The moving end of a guided air cylinder carries the user's tool and ties three rods together. Positions are from the centre of the face toward the body.

- Two guide rods, 15.96 mm across, stand at y ±32. Each is held by an M10 bolt 16 mm long, with a head 15.5 mm across and 4.8 mm high, clamping with 10 kN. The head's edges are rounded by 0.4 mm, so its bearing face is 14.7 mm across. The rods must be able to settle to their bearings before tightening.
- The piston rod, 9.96 mm across, butts on the centre. An M5 x 12 socket screw enters its 10 mm deep thread.
- The tool needs a flat front, four M6 threads on 78 x 26 mm, and 4 mm dowels at y ±17.
- Loads: 491 N thrust, 47 N sideways, 1.25 N m twist.
- Room: 93 x 42 mm, the body's outline, since the plate may slide along the surface that the body is bolted to.
- Quantity: 20,000 a year, for indoor machines.

Both bolt heads and rod ends have to disappear into one plate, and that sets its thickness. A 5 mm counterbore, a 2.5 mm clamped floor and a 1.5 mm rod seat add up to 9 mm.

The bolt head presses on about 83 mm², so 10 kN gives 120 MPa. S235 carries that. I saw the plate from bright flat bar at 91 x 38 mm, mill it from both faces and nickel plate it against rust.

The guide seats are 16 mm across. That leaves 0.04 mm for each rod to follow its bearing before it is clamped. The piston rod gets no seat, only a 5.5 mm screw hole, so it can find its own line. The screw's counterbore is 5.3 mm deep, which sinks the head and puts 8.3 mm of thread into the rod.

One dowel position is a round hole and the other a 4.5 mm long slot, which absorbs pitch error in the tool.

The model, in CadQuery:

```python
"""Plate. Tool plate. z = 0 is the face toward the body; x here is the brief's y, along the row of rods."""

import cadquery as cq

PLATE_W, PLATE_H, PLATE_T = 91, 38, 9
GUIDE_D = 16
GUIDE_PITCH = 64
GUIDE_YS = (-GUIDE_PITCH / 2, GUIDE_PITCH / 2)
M6 = (6, 1, 5)
CHAMFER = 0.3
PLATE_PATTERN = (78, 26)  # M6 through
DOWEL_D, DOWEL_PITCH, DOWEL_SLOT_L = 4, 34, 4.5  # a hole and a slot for 4 mm dowels, ISO 2338
GUIDE_SEAT = 1.5  # each guide rod stands this deep in the plate, with the play to follow its sleeve until it is bolted
BOLT_HOLE, BOLT_CBORE, BOLT_CBORE_DEPTH = 10.5, 17, 5
SCREW_HOLE, SCREW_CBORE, SCREW_CBORE_DEPTH = 5.5, 9.5, 5.3

guides = [(y, 0) for y in GUIDE_YS]
plate = (
    cq.Workplane("XY")
    .box(PLATE_W, PLATE_H, PLATE_T, centered=(True, True, False))
    .edges()
    .chamfer(CHAMFER)
)

# Sunk bolts in front, guide rod seats behind
plate = (
    plate.faces(">Z")
    .workplane(origin=(0, 0, PLATE_T))
    .hole(SCREW_CBORE, SCREW_CBORE_DEPTH)
    .pushPoints(guides)
    .cboreHole(BOLT_HOLE, BOLT_CBORE, BOLT_CBORE_DEPTH)
    .faces("<Z")
    .workplane(origin=(0, 0, 0))
    .pushPoints(guides)
    .hole(GUIDE_D, GUIDE_SEAT)
)

# The user's threads, dowel hole and slot
plate = (
    plate.faces(">Z")
    .workplane(origin=(0, 0, PLATE_T))
    .rarray(*PLATE_PATTERN, 2, 2)
    .hole(M6[0])
    .pushPoints([(DOWEL_PITCH / 2, 0)])
    .hole(DOWEL_D)
)
# The mouths are chamfered; the slot and the back of the screw hole stay sharp
plate = plate.faces("<Z or >Z").edges("%CIRCLE").chamfer(CHAMFER)
plate = plate.faces(">Z").workplane(origin=(0, 0, PLATE_T)).hole(SCREW_HOLE)
dowel_slot = (
    cq.Workplane("XY")
    .center(-DOWEL_PITCH / 2, 0)
    .slot2D(DOWEL_SLOT_L, DOWEL_D)
    .extrude(PLATE_T)
)

result = plate.cut(dowel_slot)
```
